Rain and dust settle on a camera window, and a small wiper clears it. This arm carries the blade and presses it on the glass.

Datum: the motor shaft's axis, with the wiper parked; y up.

- Shaft: 4 mm with a flat 1.5 mm from its centre, on the +x side; an M3 nut clamps the arm on a shoulder
- The arm's underside at the shaft is 12 mm in front of the glass
- Blade, bought with its saddle: 48 mm long, upright, its middle at (16, -35). The saddle is 4.4 mm wide and 8 long, and is fixed under the arm
- The relaxed blade reaches 12.35 mm below the arm's underside. As it wipes, its lip folds over at a thin neck, by up to about 45°, and then reaches only 11.4 mm
- Force on the blade: 0.7 to 1.0 N
- Swings 85°; thousands of wipes a year, outdoors
- 100 arms a year

The arm itself is the spring; a separate spring and hinge would add wear points. I cut it flat from 0.3 mm hard-rolled stainless 301 spring strip, polish it, and fold it by 15° toward the glass, 13 mm below the shaft. The fold's radius is 3 mm, ten times the thickness, so it doesn't crack.

The lip sets the thickness. Folded it reaches 11.4 mm, but 12.35 mm as it turns over at each end of the swing. The arm must follow these 0.95 mm while the force changes by no more than 0.3 N, so the spring may have at most 0.3 N / 0.95 mm = 0.3 N/mm. A flat arm of 0.8 mm would have 2.3 to 2.8 N/mm. Its folded lip would end 0.6 mm short of the glass. With a packing of 0.95 mm to mend that, the force would come to 3.0 to 3.6 N as the lip turned over, and 0.1 mm of height error would change it by 0.2 to 0.3 N.

The strip is 5 mm wide, just over the saddle's width. From the blade's middle it runs 24 mm up to the knee, then 13.9 mm slantwise to the hub's edge. On the slant the force bends it with a lever of 13.6 to 27.5 mm and twists it with one of 19.8 mm. So 1 N lifts the blade by (24³ + 27.5³ - 13.6³) / (3 x 193,000 x 0.01125) + 19.8² x 13.9 / (75,000 x 0.0433) = 4.9 + 1.7 = 6.6 mm. That is 0.15 N/mm. At 1 N the stress is about 1.0 x 27.5 / 0.075 = 370 MPa in bending and 140 MPa in twist, together like 440 MPa. That is under half of what hard 301 strip yields at. Wiping to and fro with 0.5 N of drag changes the bending stress by about 100 MPa and the twisting stress by about 60 MPa, so fatigue is no concern.

The fold lets the free arm fall by 22 x sin 15° = 5.7 mm at the blade's middle. Pressed back level with the hub, it gives 5.7 / 6.6 = 0.86 N. With the lip folded it stands 0.6 mm lower and gives 0.77 N; as the lip turns over it stands 0.35 mm higher and gives 0.92 N.

Drag changes the force too. Each newton on the blade leans it sideways by 0.06 rad, so 0.5 N of drag, 12 mm below the strip, in turn lifts or lowers it by 0.5 x 12 x 0.06 = 0.36 mm. That takes 0.055 N off the force on wipes one way and adds as much on wipes the other way. As the lip turns over it stands upright, and there is hardly any drag.

Strip varies in thickness, so each fold is set on the bench, to a little over 15°, until a force gauge at the blade's middle reads 0.88 to 0.91 N with the arm level. The blade then gets 0.73 to 0.96 N. The 0.03 N left at either end covers 0.2 mm of height error; only where the height is further out does an arm need packing or setting on the robot.

The force turns the strip up at the saddle by 16° per newton, which nearly undoes the fold: the saddle stays within 3° of the glass, and the blade's pivot takes up the rest. The price of a soft spring is that the blade leans sideways, by about 3° under the force and 4° more under 0.5 N of drag. The lip folds by far more than that.

The arm leaves an 11 mm round hub, runs slantwise to x = 16 and then straight down over the blade. The hub's D-shaped hole fits the shaft's flat with 0.05 mm of play, so the nut does not have to carry the torque. A 0.5 mm stainless disc with the same hole lies on the hub, held by two spot welds on the side away from the strip. It makes the hub 0.8 mm thick: the shaft's flat is 0.7 mm high, and on 0.3 mm alone the nut would stop at the flat's end and leave the arm loose.

The part in CadQuery (millimetres):

```python
"""Wiper arm, drawn free; on the robot the glass presses it back almost level."""

from math import atan2, degrees, hypot
import cadquery as cq

WIPER_BLADE_X = 16
WIPER_T = 0.3
WIPER_HUB_T = 0.8  # with the disc that is spot-welded on it
WIPER_KNEE = 11
WIPER_L = 66
WIPER_D = 4
WIPER_FLAT = 1.5
WIPER_FOLD, WIPER_FOLD_R = 13, 3
WIPER_SET = (21.25, 5.7)  # run and fall from the fold to the blade's middle: 15 degrees, trimmed on a force gauge


def wiper_seat(play):
    return (
        cq.Sketch()
        .circle(WIPER_D / 2 + play)
        .push([(WIPER_FLAT + play + WIPER_D / 2, 0)])
        .rect(WIPER_D, 2 * WIPER_D, mode="s")
    )


plan = cq.Workplane("XY", origin=(0, 0, -20))
arm = (
    plan.pushPoints([(WIPER_BLADE_X / 2, -WIPER_KNEE / 2)])
    .slot2D(hypot(WIPER_BLADE_X, WIPER_KNEE) + 5, 5, -degrees(atan2(WIPER_KNEE, WIPER_BLADE_X)))
    .extrude(25)
)
arm = arm.union(
    cq.Workplane("XY", origin=(0, 0, -20))
    .pushPoints([(WIPER_BLADE_X, -(WIPER_KNEE + WIPER_L) / 2)])
    .slot2D(WIPER_L - WIPER_KNEE + 5, 5, 90)
    .extrude(25)
)

# The side view cuts the strip out of that: level to the fold, then down toward the glass
run, fall = WIPER_SET
level, slope = cq.Vector(0, 1), cq.Vector(-fall, run).normalized()  # square to the strip, before and after the fold
centre = cq.Vector(WIPER_FOLD_R * (hypot(run, fall) - run) / fall - WIPER_FOLD, -WIPER_FOLD_R)
under, over = (
    [centre + way * r for way in (level, (level + slope).normalized(), slope)]
    for r in (WIPER_FOLD_R, WIPER_FOLD_R + WIPER_T)
)
to_hub, to_tip = cq.Vector(30, 0), cq.Vector(-run, -fall).normalized() * 60
side_view = (
    cq.Workplane("YZ", origin=(-10, 0, 0))
    .polyline([under[0] + to_hub, under[0]])
    .threePointArc(under[1], under[2])
    .polyline([under[2] + to_tip, over[2] + to_tip, over[2]], includeCurrent=True)
    .threePointArc(over[1], over[0])
    .polyline([over[0] + to_hub], includeCurrent=True)
    .close()
    .extrude(40)
)
arm = arm.intersect(side_view)

# The hub with its disc; the shaft's hole is cut last, through both
arm = arm.union(cq.Workplane("XY").circle(5.5).extrude(WIPER_HUB_T))
arm = arm.cut(cq.Workplane("XY").placeSketch(wiper_seat(0.05)).extrude(WIPER_HUB_T))

result = arm
```
